This is the fixed core of a drone's lift motor: it carries the stator outside and two 6005 bearings (25 by 47 by 12 mm, clearance C4, since both rings are pressed) inside, and passes 750 N of lift and 40 N m of torque to the plate below. With the plate's top as zero, the plate has a 54.3 mm centre hole, 6.6 mm holes on a 66 mm square and cooling openings from 60 mm radius outward; the bearings occupy 14 to 26 and 72 to 84 mm; and the stator's hub, bored 66.05 mm, stands 18 mm up and takes M5 screws from above at four points on an 80 mm circle, facing the middles of the square's sides. The rotor turns 86 mm above the plate, and we need 20 a year.

Nearly everything here is round and concentric, so I turn it from 6061-T6 bar. A 108 mm foot, 18 mm thick, carries a 66 mm tower that centres the stator. The foot ends at 54 mm radius, clear of the cooling openings, and a 54 mm spigot reaches 4 mm into the plate.

The bearing seats are 46.97 mm, for a light press with retaining compound. Between them the bore narrows to 42 mm. That leaves shoulders at 26 and 72 mm, so lift pushes the lower bearing against metal and not against glue. The tower stops at 84 mm, 2 mm under the rotor.

Four M6 threads take the plate's bolts at 46.7 mm radius. The 40 N m puts about 215 N on each. Four M5 threads hold the stator. Eight 13 mm holes between the threads lighten the foot. The threads and holes are made in a jig.

CAD program (CadQuery, mm):

```python
"""Motor base."""

import cadquery as cq

EDGE_BREAK = 0.5
ARM_BOLT_Y = 33
BASE_D, BASE_T, BASE_PILOT_D, BASE_PILOT, TOWER_D, TOWER_TOP, TOWER_BORE = 108, 18, 54, 4, 66, 84, 42
BASE_HOLES, BASE_HOLE_D, BASE_HOLE_R = 8, 13, 44  # lighten the foot
BEARING_D = 47
BEARING_W = 12
SEAT_D = BEARING_D - 0.03
BEARING_Z = (14, TOWER_TOP - BEARING_W)
STATOR_CIRCLE = 80


def quad(x, y):
    return [(sx * x, sy * y) for sx, sy in ((-1, -1), (1, -1), (1, 1), (-1, 1))]


MOTOR_BOLTS = quad(ARM_BOLT_Y, ARM_BOLT_Y)
BASE_PROFILE = [(SEAT_D / 2, -BASE_PILOT), (BASE_PILOT_D / 2, -BASE_PILOT), (BASE_PILOT_D / 2, 0), (BASE_D / 2, 0), (BASE_D / 2, BASE_T),
                (TOWER_D / 2, BASE_T), (TOWER_D / 2, TOWER_TOP), (SEAT_D / 2, TOWER_TOP), (SEAT_D / 2, BEARING_Z[1]),
                (TOWER_BORE / 2, BEARING_Z[1]),
                (TOWER_BORE / 2, BEARING_Z[0] + BEARING_W), (SEAT_D / 2, BEARING_Z[0] + BEARING_W)]

part = (
    cq.Workplane("XZ")
    .polyline(BASE_PROFILE)
    .close()
    .revolve(360, (0, 0, 0), (0, 1, 0))
)

# Break the edges of both ends and of the foot's rim
part = part.faces("<Z or >Z").edges("%CIRCLE").chamfer(EDGE_BREAK)
part = part.edges("%CIRCLE").edges(cq.selectors.RadiusNthSelector(-1)).chamfer(EDGE_BREAK)

# Drilled and tapped holes through the foot, at thread size: M6 motor bolts, M5 stator screws
part = (
    part.copyWorkplane(cq.Workplane("XY"))
    .pushPoints(MOTOR_BOLTS)
    .circle(6 / 2)
    .cutBlind(BASE_T + 2)
    .polarArray(STATOR_CIRCLE / 2, 0, 360, 4)
    .circle(5 / 2)
    .cutBlind(BASE_T + 2)
    .polarArray(BASE_HOLE_R, 180 / BASE_HOLES, 360, BASE_HOLES)
    .circle(BASE_HOLE_D / 2)
    .cutBlind(BASE_T + 3)
)

result = part
```
